This rail ties two posts at the top of a small helicopter's frame, and the gearbox that carries both rotors is bolted down on it. Positions run from the rail's rear end.

- It fits between 16 mm square posts that stand 318 mm apart, face to face, and lies flush with them on the top and on both sides.
- Joint plates on the outer side have 3.1 mm holes 13.5 and 26.5 mm from each end, at mid-height. One end also has such a plate on the inner side: the front end on one rail, the rear end on the other.
- A deck lies on top, with 3.1 mm holes at 16, 51 and 86 mm.
- M4 gearbox bolts pass down at 104 and 242 mm. Spacer sleeves for them, 7.9 mm in diameter, can be had in any length.
- A 3 mm dowel at 251.5 mm fixes the gearbox after it has been aligned on assembly.
- Rotor lift pulls up with 100 N at each bolt.
- Outdoor use; 10 a year, for left and right sides.

The posts set a 16 mm square section, so I take stock 6061-T6 tube with a 1.5 mm wall, sawn to 318 mm and drilled in a jig.

The lift bends the rail most at the rear gearbox bolt: 91 N × 104 mm = 9.5 N m. There the top wall has lost 8 mm to the sleeve's hole and the bottom wall 4.5 mm to the bolt's, which leaves about 220 mm³ of section modulus. That gives 43 MPa, far below yield at about 275.

The sleeve enters through the top wall only and stands on the bottom wall, so the bolt clamps solid metal and can't crush the tube. The joint holes pass both side walls at both ends, since either end may have a plate on the inner side too; the deck's holes pass the top wall alone. All holes lie on the centre lines, so one part serves left and right. The 3 mm dowel hole is reamed together with the aligned gearbox.

CAD program (CadQuery, mm):

```python
"""Top rail. The origin is at its middle, 159 mm from the rear end; +x points forward and +z up."""

import cadquery as cq

TUBE, TUBE_WALL, TUBE_CORNER = 16, 1.5, 2
HALF_LENGTH = 175
RAIL_HALF = HALF_LENGTH - TUBE
RIVET_HOLE = 3.1
SLEEVE_HOLE = 8
RAIL_RIVETS = (29.5, 42.5)
DECK_RIVETS = (-143, -108, -73)
BASE_EARS = (-55, 83)
BASE_DOWEL = 92.5


def along_rail(places):
    return [(x, 0) for x in places]


def from_corners(half, distances):
    return [s * (half - a) for a in distances for s in (1, -1)]


inside = TUBE - 2 * TUBE_WALL
bore = (
    cq.Workplane("XY")
    .box(2 * RAIL_HALF, inside, inside)
    .edges("|X")
    .fillet(TUBE_CORNER - TUBE_WALL)
)

result = (
    cq.Workplane("XY")
    .box(2 * RAIL_HALF, TUBE, TUBE)
    .edges("|X")
    .fillet(TUBE_CORNER)
    .cut(bore)
    # sideways
    .faces("<Y")
    .workplane(origin=(0, 0, 0))
    .pushPoints(along_rail(from_corners(HALF_LENGTH, RAIL_RIVETS)))
    .hole(RIVET_HOLE)
    # downward
    .faces(">Z")
    .workplane(origin=(0, 0, 0))
    .pushPoints(along_rail(DECK_RIVETS))
    .hole(RIVET_HOLE, TUBE / 2)
    .pushPoints(along_rail(BASE_EARS))
    .hole(4.5)
    .pushPoints(along_rail(BASE_EARS))
    .hole(SLEEVE_HOLE, TUBE / 2)
    .pushPoints(along_rail([BASE_DOWEL]))
    .hole(3)
)
```
